- Two of these stand on a machine's steel roof and stop the tank's lid when it is thrown open.
- Datum: the roof's top at the body's front face; y back, z up, in mm.
- The lid's hinge axis is at y -32, z 50. Open, the lid leans back 21° from upright.
- Each rest holds a rubber buffer, 25 across and 20 high, with an M6 stud 10 long. The buffer's base is centred at y 84, z 263 and must be parallel to the lid.
- Room across: 61, between the roof's end and a hatch cover.
- Load: someone pushes the open lid's edge with 250 N, 485 from the hinge. The buffers act at 240, so each takes 250 x 485 / (2 x 240) = 253 N. The gas spring and the lid's own weight add about 12 N.
- Occasional splashes of soap emulsion.
- 80 a year.

Each rest is a tall, slim post pushed at its top, so bending at the foot sets its thickness. The load is 265 N on a lever of about 249 mm. In a strip 50 x 8 mm that gives 265 x 249 / (50 x 8²/6) = 124 MPa, about half of what S235 yields at. A 5 mm strip would see 317 MPa and stay bent.

It is laser cut and bent twice. The lower bend makes an 80 mm foot, which is welded to the roof and points backward, the way the lid pushes. The upper bend leans the top back by 21°, so the buffer meets the lid squarely and its rubber isn't sheared.

At 50 mm wide it fits the 61 mm of room. The buffer's hole is tapped M6 through the 8 mm strip, 20 mm from the upper end, so the 25 mm buffer sits wholly on metal. The inside bend radius is 10 mm.

The part in build123d (millimetres):

```python
"""Lid rest. Here z is measured from the floor, so the roof's top lies at z = 1140; y starts at the body's front face, and x at the rest's middle."""

import math
from build123d import *

UP = (0, 0, 1)
RIGHT = (1, 0, 0)
BACK = (0, 1, 0)
TOP_Z = 1140
TANK_Z1 = 1180
KNEE_Y = -345
LID_AXIS_Y, LID_AXIS_Z, LID_OPEN = -32, 1190, 111
LID_H = 22
REST_Y = 45
REST_W = 50
REST_T = 8
REST_AT = 240
REST_FOOT = 80
BUFFER_H = 20


def sin(degrees):
    return math.sin(math.radians(degrees))


def cos(degrees):
    return math.cos(math.radians(degrees))


def tan(degrees):
    return math.tan(math.radians(degrees))


LID_KNEE = (KNEE_Y - LID_AXIS_Y, TANK_Z1 - LID_AXIS_Z)


def at(point, z=UP, x=None):
    """A place: its origin, and the way its z points."""
    return Plane(point, x or (BACK if abs(z[0]) == 1 else RIGHT), z).location


def outline(points, plane=Plane.XY):
    """A closed outline; a third number rounds that corner, or chamfers it if it is negative."""
    with BuildSketch(plane) as sketch:
        with BuildLine():
            Polyline(*[p[:2] for p in points], close=True)
        make_face()
        for p in points:
            if len(p) > 2:
                (fillet if p[2] > 0 else chamfer)(sketch.vertices().sort_by_distance((p[0], p[1], 0))[0], abs(p[2]))
    return sketch.sketch


def folded(points, thickness, radius, plane):
    """The section of a bent sheet: one face follows the points, and the metal lies to their left."""
    ways = [(Vector(b) - Vector(a)).normalized() for a, b in zip(points, points[1:])]
    near, far = [], []
    for p, u, v in zip(points, ways[:1] + ways, ways + ways[-1:]):
        q = Vector(p) + Vector(-u.Y - v.Y, u.X + v.X) * (thickness / (1 + u.dot(v)))
        turn = u.cross(v).Z
        radii = [(), ()] if abs(turn) < 1e-6 else [(radius + thickness,), (radius,)][::1 if turn > 0 else -1]
        near.append((*p, *radii[0]))
        far.append((q.X, q.Y, *radii[1]))
    return outline(near + far[::-1], plane)


def drill(points, way, d, depth):
    """Holes that start at the points and go that way. Tapped holes are drawn at the thread's size."""
    with Locations(*[at(p, way) for p in points]):
        Cylinder(d / 2, depth, align=(Align.CENTER, Align.CENTER, Align.MIN), mode=Mode.SUBTRACT)


def behind_lid(along, off):
    """A point (y, z) that lies so far along the open lid and so far behind its top."""
    off += LID_KNEE[1] + LID_H
    return LID_AXIS_Y - along * cos(LID_OPEN) + off * sin(LID_OPEN), LID_AXIS_Z + along * sin(LID_OPEN) + off * cos(LID_OPEN)


tip = behind_lid(REST_AT + 20, BUFFER_H)
knee = (REST_Y, tip[1] + (tip[0] - REST_Y) * tan(LID_OPEN))
with BuildPart() as rest:
    extrude(folded([tip, knee, (REST_Y, TOP_Z), (REST_Y + REST_FOOT, TOP_Z)], REST_T, REST_T + 2, Plane.YZ), REST_W / 2, both=True)
    drill([(0, *behind_lid(REST_AT, BUFFER_H - 1))], (0, sin(LID_OPEN), cos(LID_OPEN)), 6, REST_T + 2)

result = rest.part
```
